A drone's servo covers are screwed to a plastic skin only 0.8 mm thick, far too thin for a thread. This part gives each screw its hold.

- It stays inside the skin, behind a 5.5 mm round hole.
- The cover is 1 mm thick. Its inner face must lie 0.3 mm off the skin's outer face, so that tightening doesn't press on the paint or pull the curved skin flat.
- The screw is a 2.2 mm tapping screw, 9.5 mm long under its head.
- At least 15 mm of depth is free behind the skin.
- The cover pulls with only a few newtons, but crews will tighten the screw by feel and undo it many times.
- There are two to a cover and six covers per aircraft: 720 a year.

The screw should clamp the cover against the lug and leave the skin unloaded. So a round boss, 5 mm across, comes up through the skin's hole. It is 1.2 mm high: 0.1 for glue, 0.8 for the skin and 0.3 to stand proud and carry the cover.

Behind the skin is a block of 12 × 8 × 7.5 mm. Its shoulder round the boss is the glued face, and it also stops the lug from being pulled out through the hole.

After the 1 mm cover, 8.5 mm of screw remains. Boss and block together are 8.7 mm deep, so the whole length bites and the tip stays inside. The pilot hole is 1.7 mm and runs right through, which lets the powder out after printing. PA12 is tough enough for a tapping screw to be driven again and again, and the lug needs no insert or mould.

CAD program (CadQuery, mm):

```python
"""Hatch lug. Bonded inside the skin."""

import cadquery as cq

SKIN = 0.8
BOND = 0.1  # glue line
HATCH_GAP = 0.3
HATCH_LUG = (12, 8, 7.5)
HATCH_BOSS_D = 5
PILOT_HOLE_D = 1.7

INSIDE = SKIN + BOND

length, width, height = HATCH_LUG
shoulder = HATCH_GAP + INSIDE
lug = (
    cq.Workplane("XY", origin=(0, 0, -shoulder - height))
    .box(length, width, height, centered=(True, True, False))
    .faces(">Z")
    .workplane()
    .circle(HATCH_BOSS_D / 2)
    .extrude(shoulder)
    .faces(">Z")
    .workplane()
    .hole(PILOT_HOLE_D)
)

result = lug
```
